- The shaft joins a spinning motor bell to two ball bearings in the motor's fixed base. Propeller torque bypasses it; lift does not.
- Datum: the lower bearing's underside, heights upward.
- Bearings with 3 mm bores at 0 to 3 and 25.5 to 28.5 mm. They must push on by hand force and come off again in service.
- Bell: a 2.98 mm bore from 31 to 36.5 mm, with an M2 set screw pressing on the shaft at 34.8 mm. Above it a 3.1 mm pilot hole ends in a floor at 38.5 mm.
- Under the lower bearing lie a 0.5 mm shim and a DIN 6799 clip, size 2.3, 0.6 mm thick.
- Free space below the datum: 8 mm across and 6 mm deep.
- 9.9 N of lift upward, plus 7 N the same way from a spring that preloads the bearings, at up to 8,500 rpm.
- Quantity: 4,000 a year.

The bearings slide on and off and a set screw bears on the shaft, so the surface has to be hard and true. I use 420 stainless: ends and groove are turned while it is soft, then it is hardened to about 50 HRC and ground centreless to between 2.988 and 2.992 mm. The model shows the nominal 3 mm, but bearing bores of the normal class run from 2.992 to 3.000 mm, so a full 3.00 mm could be up to 0.008 mm too tight to push on by hand. One plain diameter suits that grinding, and it gives a press of about 0.01 mm in the bell.

The shaft runs from -2.5 to 38.5 mm, 41 mm in all. Its top end stops on the pilot's floor, so pressing it home sets its height without a gauge.

The clip's groove is 2.3 mm across and 0.65 mm wide, with its upper edge at -0.5 mm, right under the shim. Lift and preload bear on the ring between 2.3 and 3 mm, 2.9 mm² all round. The clip is open at one side and bears on its lugs, so I count on half of that: 16.9 N then gives about 12 MPa, which is little for this steel. Below the groove 1.35 mm of shaft remains. Both ends have 0.3 mm chamfers to lead into the bores.

The model, in build123d:

```python
"""Motor shaft."""

from build123d import *

LOWER_BEARING_Z = 0
SHAFT_D = 3
SHAFT_FROM = -2.5
SHAFT_TO = 38.5
SHIM_T = 0.5
CLIP_GROOVE_D = 2.3
CLIP_GROOVE_W = 0.65
EDGE = 0.3  # lead-in and edge break


def turned(profile):
    """A solid of revolution about z through points (radius, z)."""
    with BuildPart(mode=Mode.PRIVATE) as body:
        with BuildSketch(Plane.XZ):
            Polygon(*profile, align=None)
        revolve(axis=Axis.Z)
    return body.part


CLIP_TOP = LOWER_BEARING_Z - SHIM_T

r, groove = SHAFT_D / 2, CLIP_GROOVE_D / 2
with BuildPart() as shaft:
    add(turned([(0, SHAFT_FROM), (r - EDGE, SHAFT_FROM), (r, SHAFT_FROM + EDGE), (r, CLIP_TOP - CLIP_GROOVE_W), (groove, CLIP_TOP - CLIP_GROOVE_W),
                (groove, CLIP_TOP), (r, CLIP_TOP), (r, SHAFT_TO - EDGE), (r - EDGE, SHAFT_TO), (0, SHAFT_TO)]))

result = shaft.part
```
